During launch, folded solar panels are clamped in stacks by a cord through each quarter. Where the cord passes a panel, a hard piece must carry the clamp force past the soft honeycomb and lock the panel sideways. Sixteen a year.

Measure along the cord from the stack's datum plane.
- The panel is 20 mm thick, with faces at 14 and 34 mm and a hole 34.2 mm across.
- Below you is a 45° conical cup: 18 mm across at -4 mm, 30 mm across at +2 mm.
- Above you comes a 45° cone: 20 mm across at 45 mm, widening upward.
- The cord is 4 mm thick and must not be touched.

Clamp force is 2 kN. At 10 g the panels add up to 400 N in any direction. After months clamped, and then in vacuum, the faces must part freely when the cord is cut.

The piece must locate sideways yet let go by itself, so it has a 45° cone below and a 45° cup above. At that slope a side load of 400 N tries to lift the cone with about 400 N, and the 2 kN clamp holds it down.

It is turned from titanium grade 2, which is light and firm. Bare titanium galls, so the seats get a dry MoS2 film to part cleanly in vacuum.

The body is 34 mm across and fits the panel's hole. A 48 mm flange, 2 mm thick, rests on the panel's upper face and gives area for bonding. The clamp force itself runs straight through the body.

The seats touch between 20 and 30 mm diameter, 393 mm² seen along the cord, so 2.4 kN presses with only 6 MPa. A 14 mm bore leaves 5 mm round the cord.

CAD program (build123d, mm):

```python
"""Hold-down bush."""

from build123d import *

WING_T = 20
STACK_PITCH = 48
HOLD_BUSH_R = 17
HOLD_BORE_R = 7


def outline(points, plane=Plane.XY):
    """A closed outline; a point's third number rounds its corner, or chamfers it if negative."""
    with BuildSketch(plane) as sketch:
        Polygon(*[p[:2] for p in points], align=None)
        for p in points:
            if len(p) > 2 and p[2]:
                corner = sketch.vertices().sort_by_distance((p[0], p[1], 0))[0]
                fillet(corner, p[2]) if p[2] > 0 else chamfer(corner, -p[2])
    return sketch.sketch


def turn_about_z(points):
    revolve(outline(points, Plane.XZ), Axis.Z)


def cone(z):
    return [(HOLD_BORE_R, z - 3), (10, z - 3), (HOLD_BUSH_R, z + 4)]


def cup(z):
    return [(HOLD_BUSH_R, z + 2), (15, z + 2), (9, z - 4), (HOLD_BORE_R, z - 4)]


HOLD_FLANGE_Z = STACK_PITCH / 2 + WING_T / 2
HOLD_BUSH = [*cone(0), (HOLD_BUSH_R, HOLD_FLANGE_Z), (24, HOLD_FLANGE_Z), (24, HOLD_FLANGE_Z + 2), (HOLD_BUSH_R, HOLD_FLANGE_Z + 2), *cup(STACK_PITCH)]
points = HOLD_BUSH

with BuildPart() as piece:
    turn_about_z(points)

result = piece.part
```
